Please draw the last wheel before the clutch in a toy's display drive.

Heights are from the wheel's underside. It is pressed on a knurled 2 mm shaft, up against a 3 mm shoulder at 2.5 mm. A coil spring of 4.2 mm outside diameter stands on it at the same height and pushes down with up to 7 N. It is driven by 15 teeth of module 0.5 with 20° flanks, 11.25 mm away, and must halve the speed.

Room is tight, as other gears overlap it: one below ends at -0.4 mm, and one above starts at 2.6 mm. The shaft turns at 58 rpm with at most 28 mN m. The gearbox is greased. 200,000 a year.

Halving the speed takes 30 teeth, 15 mm on the pitch circle. At 28 mN m they carry 28 / 7.5 = 3.7 N, so acetal teeth 1.9 mm wide are plenty, and they leave 0.7 mm under the gear above.

A hub 4.2 mm across rises to 2.5 mm. It meets the shaft's shoulder, gives the spring its seat and lengthens the press fit, which must hold against the spring as well as turn the wheel. The bore is 1.97 mm.

The moulding gate needs thought. It may leave a stub of 0.5 mm, but the gear below is only 0.4 mm away. I put the gate on the floor of a round well in the underside, 0.5 mm deep and 4 mm from the axis, so the stub does not stand out.

CAD program (build123d, mm):

```python
"""Slow gear. Its back runs close over the gear below, so the gate lies in a well."""

import math
from build123d import *

PRESS_BORE = 1.97
VESTIGE = 0.5  # what a gate may leave standing
LEAD_IN = 0.3
PRESSURE_ANGLE = 20
FINE, FINE_BACKLASH = 0.5, 0.12
FINE_ADDENDUM, FINE_ROUNDING = 1, 0.1  # in modules; the contact ratio stays over 1.2 with all play taken up
SLOW_WHEEL = 30
LAYER = 2.6
SLOW_WIDTH = 1.9
SLOW_GATE_AT, GATE_WELL = 4, 2.4
LOW, MIDDLE, HIGH = (21.5 + k * LAYER for k in range(3))
FINE_HUB = 4.2
SPRING_Z = 26.6


def toward(way, length):
    return Vector(length, 0).rotate(Axis.Z, way)


UP = (Align.CENTER, Align.CENTER, Align.MIN)


def involute(angle):
    return math.tan(angle) - angle


def spur(teeth, module, backlash, addendum=0.9, rounding=0.18):
    """The outline of a spur gear with rounded tips; a tooth lies on +x."""
    pitch, angle = module * teeth / 2, math.radians(PRESSURE_ANGLE)
    base, root, tip = pitch * math.cos(angle), pitch - 1.25 * module, pitch + addendum * module
    half = lambda r: math.degrees((math.pi * module - backlash) / (4 * pitch) + involute(angle) - involute(math.acos(min(base / r, 1))))
    foot, shoulder, edges = max(base, root), tip - rounding * module, []
    for k in range(teeth):
        flank = lambda r, way, k=k: toward(360 * k / teeth + way * half(r), r)
        edges += [Edge.make_three_point_arc(*(flank(r, way) for r in (foot, (foot + shoulder) / 2, shoulder))) for way in (-1, 1)]
        edges.append(Edge.make_three_point_arc(flank(shoulder, -1), flank(tip, 0), flank(shoulder, 1)))
        if foot - root > 0.25 * module:
            edges += [Edge.make_line(flank(root, way), flank(foot, way)) for way in (-1, 1)]
        low = root if foot - root > 0.25 * module else foot
        edges.append(Edge.make_three_point_arc(flank(low, 1), toward(360 * (k + 0.5) / teeth, root - 0.05 * module), flank(low, -1, k + 1)))
    return Face(Wire(edges))


def bore(d, low, high, taper=0):
    """A through hole with a lead-in at both ends; with a taper it opens downward."""
    lead, wide = min(LEAD_IN, (high - low) / 8), d / 2 + taper * (high - low)
    with BuildPart() as hole:
        with BuildSketch(Plane.XZ):
            Polygon((0, low), (wide + lead, low), (wide, low + lead), (d / 2, high - lead), (d / 2 + lead, high), (0, high), align=None)
        revolve(axis=Axis.Z)
    return hole.part


def fine_wheel(teeth, width):
    with BuildPart() as wheel:
        with BuildSketch():
            add(spur(teeth, FINE, FINE_BACKLASH, FINE_ADDENDUM, FINE_ROUNDING))
        extrude(amount=width)
    return wheel.part


with BuildPart() as gear:
    add(fine_wheel(SLOW_WHEEL, SLOW_WIDTH))
    Cylinder(FINE_HUB / 2, SPRING_Z - MIDDLE, align=UP)
    with Locations((SLOW_GATE_AT, 0)):
        Cone(GATE_WELL / 2, GATE_WELL / 2 - LEAD_IN, VESTIGE, align=UP, mode=Mode.SUBTRACT)
    add(bore(PRESS_BORE, 0, SPRING_Z - MIDDLE), mode=Mode.SUBTRACT)

result = gear.part
```
